This rod drives the diaphragm of a small air pump. At its big end is a ball bearing, 19 mm outside and 5 mm wide, carried round a 2.2 mm throw at 4,500 rpm. Take the bearing's centre as datum. A support disc with a 9 mm hub rests on the rod's other end, 21 mm from the datum. An M4 stud, 8 mm long, comes through the disc and clamps the diaphragm; it is undone whenever the diaphragm is changed. The diaphragm pushes back with up to 38 N and pulls with 27 N, 75 times a second, and the rod rocks 4.5° each way. It should last 500 hours, or 135 million turns. Along the bearing's axis there is 5.5 mm to a counterweight on one side and 4.8 mm to screw heads on the other. The case's side walls are at least 16.5 mm from the motor shaft's axis. It runs warm, next to the motor. Quantity: 3,000 a year.

Weight matters at 75 turns a second, so I choose glass-filled nylon, about half as dense as aluminium and still stiff. It is injection moulded as a ring with a round neck.

The bearing's seat is bored after moulding, to 18.95 mm, for a press fit that moulding draft would spoil. Warm nylon relaxes, so the press fit isn't trusted alone. A shoulder holds one side of the bearing, and a collar is melted over the other. The program draws the collar already melted; the mould must leave it upright, 1 mm proud of the ring and about 0.85 mm thick, with the seat bored straight through it, or the bearing can't go in. Both lips reach about 1 mm in over the outer ring. The finished ring is 7 mm wide, which clears the screw heads by 1.3 mm.

The neck is 9 mm across, like the hub that it carries. Its 5 mm hole takes a brass M4 insert, since threads in nylon would wear at each diaphragm change. Round the hole, π/4 × (9² − 5²) = 44 mm² of nylon remains, so 38 N gives only 0.9 MPa. The hole is 9 mm deep and stops 2.5 mm short of the bearing.

CAD program (FreeCAD, mm):

```python
"""Rod, drawn with its collar already melted over the bearing."""

import FreeCAD as App
import Part
from FreeCAD import Vector

BEARING_D = 19
BEARING_W = 5
ROD_L, ROD_W, ROD_D, ROD_SEAT = 21, 7, 9, BEARING_D - 0.05
STUD_D = 4


def turned(*points):
    """A body of revolution about Z from its half section (r, z)."""
    pts = [Vector(x, 0, z) for x, z in points]
    face = Part.Face(Part.makePolygon(pts + pts[:1]))
    return face.revolve(Vector(0, 0, 0), Vector(0, 0, 1), 360)


seat = ROD_SEAT

r, half = BEARING_D / 2, ROD_W / 2
lip = [(seat / 2, BEARING_W / 2), (r - 1, BEARING_W / 2), (r - 1, half)]
shoulder = [(x, -z) for x, z in reversed(lip)]

eye = turned(*lip, (r + 2.4, half), (r + 2.5, 0), (r + 2.4, -half), *shoulder)
eye = eye.rotated(Vector(0, 0, 0), Vector(0, 1, 0), 90)
rod = Part.makeCylinder(ROD_D / 2, ROD_L - (r + 1), Vector(0, 0, r + 1))
bore = Part.makeCylinder((STUD_D + 1) / 2, ROD_L - (r + 2.5), Vector(0, 0, r + 2.5))

result = eye.fuse(rod).removeSplitter().cut(bore).removeSplitter()
Part.show(result)
```
